The rear of a robot's base is an open cast-iron box, closed by a flat steel panel that carries the connectors. The joint between them has to keep out dust and splashes. Heights are from the foot of the casting, widths from its middle.

- Casting: a milled face within 410 × 186 mm. Its opening is 362 mm wide, from 22 to 166 mm high, and dips to 16 mm below the connector.
- Panel: 404 × 180 mm, 4 mm thick, with its lower edge at 3 mm. Screwed down, it should stand 2 mm off the casting.
- Ten M6 screws, with thread lock: at ±193 mm, 24 and 162 mm high; and at 0 and ±96 mm, 11 and 175 mm high.
- The connector's lowest M4 screws come through the panel 22 mm up.
- The panel is taken off for service and refitted.
- 1,500 robots a year, one joint each.

A 4 mm panel held at ten points bows a little between its screws, so the seal must be soft. Closed-cell foam, 3 mm thick, is squeezed by a third to the 2 mm wanted. It follows the bow and soaks up no water.

Nothing but the foam stops the panel, and tightened M6 screws would press it flat. So they are turned in evenly, only until the panel's outer face stands 6 mm off the casting's milled face: 4 mm of panel and 2 mm of foam. Thread lock holds them there, and is renewed each time the panel is refitted.

The outline is the panel's own, 404 × 180 mm, so nothing sticks out. The window is 362 × 148 mm. That leaves a frame 21 mm wide at the sides and 16 mm above and below, with the screws inside it and at least 4 mm of foam round every hole. The window's lower edge, at 19 mm, stays clear of the connector's screws.

The holes are 7.5 mm, so the screws don't drag the foam as they turn.

The gasket is one flat piece, cut with its window and holes in a single stroke on a steel-rule die. Such a die is simple to make and pays at 1,500 a year.

The part in build123d (millimetres):

```python
"""Panel gasket."""

from typing import NamedTuple
from build123d import *

PX = (1, 0, 0)
PZ = (0, 0, 1)
PITCH = {3: 0.5, 4: 0.7, 5: 0.8, 6: 1, 8: 1.25, 10: 1.5, 12: 1.75, 16: 2, 20: 2.5}
CLEARANCE = {3: 3.4, 4: 4.5, 5: 5.5, 6: 6.6, 8: 9, 10: 11, 12: 13.5, 16: 17.5, 20: 23}
CLINCH_SHANK = 8.7
PIN_PLAY = 0.1
DOWELS = {6: (16, 10), 8: (20, 12), 12: (32, 17)}  # ISO 8734: length, and how much of it is pressed in


class Holes(NamedTuple):
    """Like holes whose mouths lie at points on a face that looks along out."""
    out: tuple
    points: list
    size: float  # the screw's, or the reamer's
    depth: float
    kind: str  # clear, loose, blind, through (both tapped), port (M10 x 1), clinch (for a press nut), reamed, dowel (reamed, blind) or pin (a slip fit, blind)
    spot: tuple = ()  # spot face or counterbore over the mouth: diameter, height

    @property
    def pitch(self):
        return 1 if self.kind == "port" else PITCH[self.size]

    @property
    def d(self):
        return {"clear": CLEARANCE[self.size], "loose": self.size + 1.5, "clinch": CLINCH_SHANK, "pin": self.size + PIN_PLAY}.get(self.kind, self.size)

    @property
    def core(self):
        return round(self.size - self.pitch - 0.001 * (self.size == 12) + 0.001 * (self.size == 8), 1)

    @property
    def core_depth(self):
        return self.depth + 3 * self.pitch

    def under(self, depth, kind="blind", gasket=0):
        """The tapped holes that take the screws of these."""
        return Holes(self.out, [p - Vector(self.out) * (self.depth + gasket) for p in self.points], self.size, depth, kind)

    def pressed(self):
        """The holes across the joint that hold the dowels of these."""
        return Holes(tuple(-v for v in self.out), self.points, self.size, DOWELS[self.size][1], "dowel")

    def seats(self, frame=Location()):
        return [frame * stand(self.out, p) for p in self.points]

    def moved(self, frame):
        return self._replace(out=tuple(round(v, 9) for v in Plane(frame * stand(self.out)).z_dir), points=[(frame * Pos(p)).position for p in self.points])


class Gasket(NamedTuple):
    """A flat gasket from z = 0 up, under the cover that has these holes."""
    thick: float
    line: list
    window: list
    holes: Holes

    @property
    def spots(self):
        return [[v for v, out in zip(xyz(p), self.holes.out) if not out] for p in self.holes.points]


def point(out, level, a=0, b=0):
    """The point at a level on the axis out, with the other two coordinates in order."""
    return Vector((level, a, b) if out[0] else (a, level, b) if out[1] else (a, b, level))


def on(out, level, spots):
    return out, [point(out, level, *s) for s in spots]


def grid(first, second):
    return [(a, b) for a in first for b in second]


def stand(out, at=(0, 0, 0)):
    """The place that turns a piece's z along out."""
    return Plane(at, x_dir=PX if abs(out[0]) < 1e-6 else Vector(PZ).cross(Vector(out)), z_dir=out).location


FOAM = 3
BOX_BACK = 390
BOX_HALF = 205
BOX_HIGH = 186
PANEL_THICK = 4
PANEL_HOLES = Holes(*on(PX, BOX_BACK + PANEL_THICK, [*grid((-193, 193), (24, 162)), *grid((-96, 0, 96), (11, 175))]), 6, PANEL_THICK, "loose")


def outline(*corners):
    """A polygon; a third figure rounds its corner."""
    with BuildSketch() as sketch:
        clockwise = sum(a[0] * b[1] - a[1] * b[0] for a, b in zip(corners, (*corners[1:], corners[0]))) < 0
        Polygon(*[c[:2] for c in corners[::-1 if clockwise else 1]], align=None)
        for x, y, radius in (c for c in corners if len(c) > 2 and c[2]):
            fillet(sketch.vertices().sort_by_distance((x, y, 0))[0], radius)
    return sketch.face()


def four_corners(a0, b0, a1, b1, radius=0):
    return [(a0, b0, radius), (a1, b0, radius), (a1, b1, radius), (a0, b1, radius)]


PANEL_LINE = four_corners(3 - BOX_HALF, 3, BOX_HALF - 3, BOX_HIGH - 3, 5)
PANEL_GASKET = Gasket(FOAM, PANEL_LINE, four_corners(24 - BOX_HALF, 19, BOX_HALF - 24, BOX_HIGH - 19, 10), PANEL_HOLES)


def xyz(vector):
    return [round(v, 4) for v in vector]


g = PANEL_GASKET

with BuildPart() as gasket:
    with BuildSketch():
        add(outline(*g.line))
        add(outline(*g.window), mode=Mode.SUBTRACT)
        with Locations(*map(tuple, g.spots)):
            Circle(g.holes.d / 2, mode=Mode.SUBTRACT)
    extrude(amount=g.thick)

result = gasket.part
```
